This piece backs the pad on which the wearer's hand and wrist lie in a toy robotic hand, and two 20 × 1.5 mm straps pass over it and close round the limb. From the middle of the rear wall's front face, the wall (3 mm thick) has 14.92 × 2.92 mm slots 27 mm to each side; side walls, 100 mm apart inside and 3 mm thick, have the same slots 11 and 52 mm ahead; two posts with 9 × 3 mm tabs come down 53 mm ahead and 44.5 mm to each side; a cross wall, 3 mm thick, rests on the piece over its full width, centred 64 mm ahead; from it, lever supports run forward 2 mm above the piece, and come down to its level 96.3 mm ahead. The straps are centred 14 mm ahead for wrists 130 to 200 mm round, and 82 mm ahead for palms 63 to 80 mm wide. Pulling fingers press the hand up with 60 N and push the palm strap forward with 37 N. We need 30,000 a year.

The plate joins three walls and two posts and anchors both straps, all in one plane, so one laser-cut sheet of 3 mm plywood does it.

It measures 96 × 100 mm and stops 0.3 mm short of where the lever supports come down. Six tabs, 15 mm wide, pass through the walls on three sides and stand 3 mm out of them. The cross wall and the posts bear on the plate's top, and share the 60 N with the tabs. The posts plug into two 9 mm slots.

Each strap has a pair of slots, 22 × 3 mm, which leaves 2 mm along the tape's width. The pairs are 30 mm apart at the wrist and 52 mm at the palm. Both are narrower than the smallest limb, so the strap wraps its sides and draws it up against the pad.

A window of 28 × 64 mm between the straps saves 5.3 cm³ of board. The free front corners are rounded by 5 mm.

CAD program (build123d, mm):

```python
"""Arm plate. x runs ahead, and the middle of the rear wall's front face is at x = -215, y = 0; the underside, which lies on the pad, is at z = 0."""

from build123d import *

BOARD = 3  # the sheets are sorted to within 0.1, and the laser cuts to within 0.1
GRIP = 0.08  # a slot is so much smaller than its tab
BARB, BARB_L = 0.15, 1.2  # on both edges of a tab: they bring the grip there to 0.38, and to 0.18 at the loose limit
LEAD_IN = 0.5  # on the corners of each tab
CORNER = 1.5
TAB = 15
TAB_PROUD = 3  # tabs stand so far out of the walls
TENON = 9  # the width of the posts' tabs
HALF = 50
PLATE_REAR = -218
CUFF_X = PLATE_REAR + BOARD / 2
RAIL_TAB_X = (-204, -152, -104, -58)
CUFF_TAB_Y = 27
LOBE_R = 5
STAY_X, STAY_Y = -160.5, 44.5
ARM_REAR = CUFF_X + BOARD / 2
ARM_FRONT = -119
ARM_TAB_X = (RAIL_TAB_X[0], -163)
ARM_WINDOW_X, ARM_WINDOW = -171, (28, 64)
STRAP_SLOT = 22
WRIST_STRAP_X = -201
WRIST_SLOT_Y = 15
PALM_STRAP_X = -133
PALM_SLOT_Y = 26
UP = 0
DOWN = 180
LEFT = 90


def both_edges(edge):
    return [*edge, *[(-x, y) for x, y in reversed(edge)]]


def tab(x, y, width, way=UP, reach=BOARD):
    """A tab that rises from (x, y), with lead-ins and barbs."""
    w, middle = width / 2, BOARD / 2
    edge = [(w, 0), (w, middle - BARB_L / 2), (w + BARB, middle), (w, middle + BARB_L / 2), (w, reach - LEAD_IN), (w - LEAD_IN, reach)]
    with Locations(Pos(x, y) * Rot(0, 0, way)):
        Polygon(*both_edges(edge), align=None)


def slot(x, y, wide, high):
    """The slot or mortise that grips a tab of this size."""
    with Locations((x, y)):
        Rectangle(wide - GRIP, high - GRIP, mode=Mode.SUBTRACT)


def patch(x0, x1, y0, y1, mode=Mode.ADD):
    with Locations(((x0 + x1) / 2, (y0 + y1) / 2)):
        Rectangle(abs(x1 - x0), abs(y1 - y0), mode=mode)


def window(x, y, wide, high, radius=BOARD):
    with Locations((x, y)):
        RectangleRounded(wide, high, radius, mode=Mode.SUBTRACT)


def round_off(sketch, corners, radius=CORNER):
    fillet([sketch.vertices().sort_by_distance(Vector(c))[0] for c in corners], radius)


def strap_slots():
    for x, y in ((WRIST_STRAP_X, WRIST_SLOT_Y), (PALM_STRAP_X, PALM_SLOT_Y)):
        for side in (-1, 1):
            window(x, side * y, STRAP_SLOT, BOARD, LEAD_IN)


with BuildPart() as part:
    with BuildSketch() as sketch:
        patch(ARM_REAR, ARM_FRONT, -HALF, HALF)
        round_off(sketch, [(ARM_FRONT, -HALF), (ARM_FRONT, HALF)], LOBE_R)
        for side, way in ((1, UP), (-1, DOWN)):
            for x in ARM_TAB_X:
                tab(x, side * HALF, TAB, way, BOARD + TAB_PROUD)
            tab(ARM_REAR, side * CUFF_TAB_Y, TAB, LEFT, BOARD + TAB_PROUD)
            slot(STAY_X - BOARD / 2, side * STAY_Y, TENON, BOARD)
        strap_slots()
        window(ARM_WINDOW_X, 0, *ARM_WINDOW, LOBE_R)
    extrude(amount=BOARD)

result = part.part
```
